A mower's caster wheel turns on a fixed rod that enters from one side. This cover closes that side and keeps grass and grit from the bearing. z runs along the rod from the wheel's middle plane.

- Wheel body: a rim with its end face at z 17.5. The tyre's lip, 32.2 mm in inner radius, stands round that face up to z 20.
- Wheel web: 3 mm thick, faces at z ±1.5, with three 3.3 mm holes on a 24.5 mm radius at 90, 210 and 330 degrees. Behind them, the opposite cover has pilots for 2.9 x 13 mm screws, driven from this side.
- Room round those holes: from the hub, 14 mm in radius, out to the rim's inner wall, 29.7 mm in radius at the web and 30.1 mm at the end face. A 1.4 mm fillet runs along the web at both.
- Bearing: 608-2RS, with a rubber seal on each side; its outer face is at z 14.
- Rod: 8 mm; it stands still while the cover turns. Its bend starts at z 29.
- A 14 mm clip on the rod reaches z 15.
- Mud, wet grass, light knocks.
- 80,000 pieces a year.

The cover turns and the rod doesn't, so the two must not touch. A 9 mm hole leaves 0.5 mm all round the rod, enough to run free and too little for most clippings. Grit finer than that and muddy water still get through, and only the bearing's own seals stop them.

Polypropylene suits it: it is tough, sheds mud and is cheap to injection mould in these numbers.

- The disc has a radius of 32 mm and sits on the rim's end face, inside the tyre's lip. At 2.5 mm thick it ends flush with the tyre's side.
- The middle is raised to z 23.5, still 5.5 mm short of the rod's bend.
- Three hollow posts reach down to the web. Their 2 mm floors carry the screw heads at z 3.5, so a 13 mm screw passes the web and bites into the opposite cover. One set of three screws holds both.
- A small flat on the edge keeps the moulding gate's stub away from the tyre.

The part in build123d (millimetres):

```python
"""Caster shield. The cheek that the rod passes through."""

import math
from build123d import *

DRAFT = 1
GATE_FLAT = 0.6  # a flat on a rim keeps the gate's vestige off the tyre
SMALL_CLEAR_D = 3.3
ROD_D = 8
CASTER_RIM = 32.5
CHEEK_SCREW_R = 24.5
CHEEK_Z = 17.5


def tan(degrees):
    return math.tan(math.radians(degrees))


def polar(r, degrees, about=(0, 0)):
    return about[0] + r * math.cos(math.radians(degrees)), about[1] + r * math.sin(math.radians(degrees))


def turns(corners):
    """Each corner's place, the ways into and out of it, and the angle between them."""
    spots = [Vector(c[0], c[1]) for c in corners]
    ways = [(spot - before).normalized() for before, spot in zip(spots[-1:] + spots, spots)]
    return [(spot, a, b, math.atan2(a.cross(b).Z, a.dot(b))) for spot, a, b in zip(spots, ways, ways[1:] + ways[:1])]


def grown(corners, by):
    """Corners (x, y, radius), moved outward."""
    bends = turns(corners)
    hand, moved = math.copysign(1, sum(turn for *_, turn in bends)), []
    for corner, (spot, a, b, turn) in zip(corners, bends):
        spot += Vector(a.Y + b.Y, -a.X - b.X) * (hand * by / (1 + a.dot(b)))
        moved.append((spot.X, spot.Y, max(corner[2] + by * hand * math.copysign(1, turn), 0.3) if corner[2:] and corner[2] else 0))
    return moved


def outline(corners, z=0, grow=0, plane=Plane.XY):
    """A closed wire through corners (x, y, radius), moved outward by grow."""
    bends = []
    for (x, y, r), (_, a, b, turn) in zip(grown(corners, grow), turns(corners)):
        spot, leg = Vector(x, y, z), r * math.tan(abs(turn) / 2)
        bends.append((spot - a * leg, spot + (b - a).normalized() * (r / math.cos(turn / 2) - r), spot + b * leg, r))
    edges = []
    for (start, middle, end, r), after in zip(bends, bends[1:] + bends[:1]):
        edges += [Edge.make_three_point_arc(start, middle, end)] if r else []
        edges += [Edge.make_line(end, after[0])] if (after[0] - end).length > 1e-5 else []
    return Wire(edges).transform_shape(plane.reverse_transform)


def peg(at, z0, z1, d, draft=DRAFT, plane=Plane.XY):
    """A round boss or hole, d across at z0, that draws in toward z1."""
    base = Plane(plane.from_local_coords((at[0], at[1], z0)), plane.x_dir, plane.z_dir * math.copysign(1, z1 - z0))
    height = abs(z1 - z0)
    return Solid.make_cone(d / 2, d / 2 - height * tan(draft), height, base) if draft else Solid.make_cylinder(d / 2, height, base)


def turned(profile, angle=360):
    """A body of revolution about z through corners (r, z, radius)."""
    return Solid.revolve(Face(outline(profile, plane=Plane.XZ)), angle, Axis.Z)


def block(x0, x1, y0, y1, z0, z1):
    return Solid.make_box(x1 - x0, y1 - y0, z1 - z0, Plane((x0, y0, z0)))


def cut(*tools):
    add(list(tools), mode=Mode.SUBTRACT)


def gate_flat(r):
    return block(r - GATE_FLAT, r + 5, -30, 30, 0, 40)


CHEEK_SCREWS = [polar(CHEEK_SCREW_R, a) for a in (90, 210, 330)]


def cheek_disc():
    r, z = CASTER_RIM - 0.5, CHEEK_Z
    return turned([(0, z + 6), (18.3, z + 6, 0.8), (19, z + 2.5), (r - 0.2, z + 2.5, 0.8), (r, z), (16.8, z), (16.5, z + 3.8), (0, z + 3.8)]).cut(gate_flat(r))


with BuildPart() as cheek:
    add([cheek_disc(), *(peg(p, CHEEK_Z + 1, 1.5, 9.8) for p in CHEEK_SCREWS)])
    chamfer(cheek.edges().group_by(Axis.Z)[0], 0.8)
    cut(peg((0, 0), 15, 25, ROD_D + 1, 0), *(peg(p, 3.5, 25, 6.2, -DRAFT) for p in CHEEK_SCREWS), *(peg(p, 0, 5, SMALL_CLEAR_D, 0) for p in CHEEK_SCREWS))

result = cheek.part
```
